Background: a shear-beam load cell hangs under an aluminium deck that yields at about 380 MPa. This part lies between them and protects the deck.

Datum: the foot's axis at the cell's free end; y runs toward the fixed end.
- The foot pushes up at y = 0, with 98 kN at the cell's rating and 123 kN at worst.
- The cell's fixed face is 51 mm wide, from y = 96 to 197 mm. Ahead of it the cell bends and must touch nothing.
- Two screws with 25.9 mm shanks pass through at y = 121 and 172 mm and clamp with 200 kN each.
- The deck's seat is 70 mm wide, from y = 68 to 239 mm, with 12 mm corner radii.
- The cell's top must lie 11 to 13 mm below the seat, and parallel to it.
- A cable leaves the cell's end at mid-height.
- Damp, open to the floor. 120 a year.

At the cell's rating, clamp and foot together press 498 kN upward, and the foot's lever moves that force to 22 mm behind the cell's toe. The cell's own 51 mm width would bear over 66 mm, less the first screw's 26 mm hole: 531 mm², where the pressure is 0.62 of its peak. That peak would be near 498 kN / (66 x 51 / 2 - 0.62 x 531) mm² = 370 MPa, almost the deck's yield.

So the plate is larger than the cell: 68 x 147 mm, reaching 16 mm past the toe. I estimate 165 MPa in the aluminium at 98 kN, to be tested, also at 123 kN. Past the toe it is stepped down 2 mm, clear of the bending cell, with a 1.5 mm root radius.

The outline and the two 27 mm holes are laser-cut from 42CrMo4. The step is milled, then the plate is hardened against denting, ground parallel at 11.5 mm and nickel-plated against the damp. Its tail runs 30 mm beyond the cell, where two M10 screws, 40 mm apart, hold it down on either side of the cable.

CAD program (CadQuery, mm):

```python
"""Cell spacer. The cell's face is up."""

import cadquery as cq

SIDES = (-1, 1)
CLEAR = {3: 3.4, 4: 4.5, 5: 5.5, 8: 9, 10: 11, 24: 27}  # clearance holes
FOOT_Y = 461
CELL_SIZE = 51
CELL_END = 25
CELL_PITCH = 51
CELL_ARM = 121
BOLTS_Y = (FOOT_Y - CELL_ARM - CELL_PITCH, FOOT_Y - CELL_ARM)
SPACER, SPACER_WIDTH, SPACER_Y, SPACER_R = 11.5, 68, (234, 381), 3
SPACER_TOE_Y, SPACER_STEP, SPACER_STEP_R = BOLTS_Y[1] + CELL_END, 2, 1.5  # ahead of the toe it is stepped clear of the bending cell
TAIL_X = 20
TAIL_Y = 249
TAIL_D = 10
BOLT_D = 24


def spacer_outline():
    """About the foot's axis, with the tail toward +Y."""
    return (
        cq.Sketch()
        .push([(0, FOOT_Y - sum(SPACER_Y) / 2)])
        .rect(SPACER_WIDTH, SPACER_Y[1] - SPACER_Y[0])
        .reset()
        .vertices()
        .fillet(SPACER_R)
        .reset()
        .push([(0, FOOT_Y - y) for y in BOLTS_Y])
        .circle(CLEAR[BOLT_D] / 2, mode="s")
        .reset()
    )


step = (
    cq.Workplane("XY")
    .box(2 * SPACER_WIDTH, CELL_SIZE, SPACER, centered=(True, False, False))
    .edges("|X")
    .fillet(SPACER_STEP_R)
    .translate((0, FOOT_Y - SPACER_TOE_Y - CELL_SIZE, SPACER - SPACER_STEP))
)

spacer = (
    cq.Workplane("XY")
    .placeSketch(spacer_outline())
    .extrude(SPACER)
    .cut(step)
    .pushPoints([(s * TAIL_X, FOOT_Y - TAIL_Y) for s in SIDES])
    .circle(CLEAR[TAIL_D] / 2)
    .cutBlind(SPACER)
)

result = spacer
```
